In a robot joint's holding brake, one part turns with the motor shaft and is squeezed between two steel faces when power is lost.

- Shaft: 22 mm round with four flats, 20.3 across. The part slides on them and the shaft enters from the rear at assembly.
- Front steel face: 28.4 to 39.2 mm across, with a nut inside it, 0.2 below the face.
- Rear steel face: 22.8 to 38.6 mm across, pressing with 27 N.
- The faces stand 1.8 mm apart when closed and 2.0 when released.
- Two fixed pins beside the part come in to radius 19.5.
- Hold at least 0.14 N m, and slip at about a third of a newton metre, to protect the gear. Emergency stops start at 3,030 rpm.
- Little play in rotation.

1,500 a year, dry.

With 27 N and two faces, the torque is set by friction and radius. A rigid resin-bonded laminate with a friction of 0.35, rubbing from 30 to 37.6 mm, gives 27 × 2 × 0.35 × 0.0169 = 0.32 N m: over twice the holding need, and still able to slip. Pressure is only 27 / 403 = 0.07 MPa.

The 38 mm outside passes the pins by 0.5 mm. Both faces are turned flat and parallel at 1.8 mm. Inside 30 mm they are relieved by 0.2 mm, so that only the intended band rubs and the nut stays clear.

The square hole is milled last, 20.35 mm across, for 0.05 mm of play. Its corners have a 4 mm radius, which a cutter can make and which clears the round of the shaft. A 0.3 mm chamfer at the rear leads the shaft in.

CAD program (CadQuery, mm):

```python
"""Brake disc."""

import cadquery as cq

EDGE = 0.2
LEAD_IN = 0.3
SQUARE = 20.3
DISC_D, DISC_T, FRICTION_BORE, DISC_RELIEF, DISC_PLAY, DISC_CORNER = 38, 1.8, 30, 0.2, 0.05, 4
DISC_OUTSIDE = [(DISC_D, 0), (DISC_D, DISC_T)]
DISC_INSIDE = [(FRICTION_BORE, 0), (FRICTION_BORE - 2 * DISC_RELIEF, DISC_RELIEF), (SQUARE - 1, DISC_RELIEF),
               (SQUARE - 1, DISC_T - DISC_RELIEF), (FRICTION_BORE - 2 * DISC_RELIEF, DISC_T - DISC_RELIEF), (FRICTION_BORE, DISC_T)]


def half_section(outside, inside):
    """The sketch that is revolved about Z."""
    corners = [*outside, *reversed(inside)]
    return cq.Workplane("XZ").polyline([(d / 2, z) for d, z in corners]).close()


def square_hole():
    side = SQUARE + DISC_PLAY
    return cq.Sketch().rect(side, side).vertices().fillet(DISC_CORNER)


disc = (
    half_section(DISC_OUTSIDE, DISC_INSIDE)
    .revolve(360, (0, 0, 0), (0, 1, 0))
    .edges(cq.selectors.RadiusNthSelector(-1))
    .chamfer(EDGE)
)
disc = disc.cut(cq.Workplane("XY").placeSketch(square_hole()).extrude(DISC_T))

# lead-in around the square hole, on the lower side
reach = SQUARE / 2 + 1
disc = disc.edges(
    cq.selectors.BoxSelector((-reach, -reach, 0), (reach, reach, 2 * DISC_RELIEF), boundingbox=True)
).chamfer(LEAD_IN)

result = disc
```
